Design the seat that locates the end of a bent steel tube, 80 mm outside diameter, on a robot gripper. It stands on a flat block face 68 mm wide and 24 mm long, and must hold the tube's axis 44 mm above that face and over its middle while a nose in the bore keeps the wall down. Two M6 socket screws that also hold the block to the frame pass through the seat 26.5 mm either side of the middle, halfway along the 24 mm. Tubes arrive with sawn edges and wet with emulsion, each end loads the seat with 34 N at 2 g, and four seats are made a year.

Sawn tube ends scrape along this seat at every load, and the block's own screws clamp through it. Plastic would be cut by the edges and creep under the screw heads, so it is 42CrMo4, milled from a block and nickel plated against the emulsion.

The seat has a radius of 40.5 mm, half a millimetre more than the tube, and its floor is 4 mm thick. That puts the tube's axis at 44 mm.

The height of 9.5 mm comes from the screws. At that height the seat is 41 mm wide and ends 0.6 mm short of the 11 mm counterbores. Half a millimetre more would cut into them.

The counterbores are 6.5 mm deep, so the 6 mm heads lie below the top and no tube can catch on them. There are 3 mm of steel left under each head.

The model, in CadQuery:

```python
"""Leg saddle."""

import cadquery as cq

BLANK_D = 80
SEAT_PLAY = 0.5
SEAT_R, SADDLE_FLOOR = BLANK_D / 2 + SEAT_PLAY, 4
LEG_BLOCK = (68, 50, 24)
LEG_BLOCK_SCREW_X = 26.5
LEG_SADDLE_HIGH = 9.5
SIDES = (1, -1)
CLEARANCE = {3: 3.4, 4: 4.5, 5: 5.5, 6: 6.6, 8: 9, 10: 11}
COUNTERBORE = {4: 8, 5: 10, 6: 11, 8: 15, 10: 18}


def saddle(wide, high, thickness):
    """A seat for the tube's end; it stands on y = 0."""
    seat = cq.Workplane("XY").center(0, SADDLE_FLOOR + SEAT_R).circle(SEAT_R).extrude(thickness)
    return cq.Workplane("XY").box(wide, high, thickness, centered=(True, False, False)).cut(seat)


leg_saddle = saddle(LEG_BLOCK[0], LEG_SADDLE_HIGH, LEG_BLOCK[2])

result = (
    leg_saddle
    .copyWorkplane(cq.Workplane("ZX", origin=(0, LEG_SADDLE_HIGH, LEG_BLOCK[2] / 2)))
    .pushPoints([(0, s * LEG_BLOCK_SCREW_X) for s in SIDES])
    .cboreHole(CLEARANCE[6], COUNTERBORE[6], 6.5)
)
```
